A finger-operated catch must keep a quadcopter's front arm open in flight and folded in the bag. In the catch's own plane, the arm turns about (22.5, -13.6). Its round root has a 14 mm radius and a notch facing the catch at x = 22.5, 3.5 mm wide and 1.7 mm deep.

The frame offers two fixed 2.5 mm pins at (-3, -1) and (-6.8, -6.9), standing 4 mm high, and 7.3 mm of height between floor and cover. It also has a buttress, a face 3.8 mm wide centred on (14.3, 5.9), to stop an over-hard pinch.

The motor's reaction tries to fold the arm with up to 0.1 N m. Release should take less than 10 N. Each craft has a left and a right one, mirror images in place: 100 a year in all.

At the notch, 0.1 N m is about 8 N. I answer it with a square tooth, 3 mm wide, on the end of a springy blade that points at the tooth's flank. The force then runs nearly along the blade and hardly bends it, so the arm cannot push its own way out.

To release, a finger pushes the tab beyond the tooth, and the blade bends sideways. It tapers from 2.4 to 1.7 mm to spread the strain. About 4 N should clear the notch, to be tested. Push harder and the head's heel meets the buttress. At rest the blade is straight, so it does not creep.

Two holes of 2.53 mm slip over the pins and keep the root from turning. That leaves only 0.03 mm of play, and small printed holes come out tight, so both are reamed to size in a jig after printing. The part is flat, 7 mm high, and the same on both faces, so one shape turned over serves both sides. I print it solid in PETG, lying flat, so that the blade bends along its layers.

The model, in OpenSCAD:

```openscad
// Latch. A springy blade with a finger tab, whose tooth drops into a notch in the front arm's root. One is the other turned over.

$fn = 96;

PIN_SLIP = 2.53;
ROOT_R = 14;
LATCH_ANGLE = -33;
LATCH_H = 7;
// the blade points at the tooth's flank, so that a pull doesn't bend it
BLADE_R = 13.6;
BLADE_L = 22.5;
BLADE_ROOT = 2.4;
BLADE_T = 1.7;
TOOTH_W = 3;
TOOTH_DEPTH = 1.6;
TOOTH_CHAMFER = 0.2;
LATCH_HEEL = [15.7, 6.2];
LATCH_HEAD = [[15, -BLADE_T / 2], [18, 0.5], [20.5, 1.1], [25.5, 1.1], [26.9, 7.8], [17.5, 7.1], LATCH_HEEL, [15, BLADE_T / 2]];
HEAD_FILLET = 0.6;
LATCH_PIN = [-3, -1];
LATCH_PIN_PITCH = 7;

function polar(r, angle) = r * [cos(angle), sin(angle)];

LATCH_PINS = [LATCH_PIN, LATCH_PIN + polar(LATCH_PIN_PITCH, LATCH_ANGLE - 90)];

tip = ROOT_R - TOOTH_DEPTH - BLADE_R;

// arc that rounds the convex corner p between its neighbours a and b, counterclockwise
function rounded(a, p, b, r, steps = 24) =
    let (
        u = (a - p) / norm(a - p),
        v = (b - p) / norm(b - p),
        half = acos(u * v) / 2,
        centre = p + (u + v) / norm(u + v) * r / sin(half),
        start = atan2(-u[1], -u[0]) - 90
    )
    [for (i = [0:steps]) centre + polar(r, start + (180 - 2 * half) * i / steps)];

module pin_boss() {
    hull()
        for (p = LATCH_PINS)
            translate(p) circle(d = 6.4);
}

module blade() {
    taper = [[-2, 2], [1.5, BLADE_ROOT / 2], [15, BLADE_T / 2]]; // for even strain
    polygon(concat(
        [for (p = taper) [p[0], -p[1]]],
        [for (i = [2:-1:0]) taper[i]]
    ));
}

module head() {
    n = len(LATCH_HEAD);
    polygon([
        for (i = [0:n - 1])
            let (p = LATCH_HEAD[i])
            each p[1] > 6
                ? rounded(LATCH_HEAD[i - 1], p, LATCH_HEAD[(i + 1) % n], HEAD_FILLET)
                : [p]
    ]);
}

module tooth() {
    w = TOOTH_W / 2;
    c = TOOTH_CHAMFER;
    translate([BLADE_L, tip])
        polygon([[-w + c, 0], [w - c, 0], [w, c], [w, 2 * TOOTH_DEPTH], [-w, 2 * TOOTH_DEPTH], [-w, c]]);
}

module latch() {
    linear_extrude(height = LATCH_H, center = true)
        difference() {
            union() {
                pin_boss();
                blade();
                head();
                tooth();
            }
            for (p = LATCH_PINS)
                translate(p) circle(d = PIN_SLIP);
        }
}

latch();
```
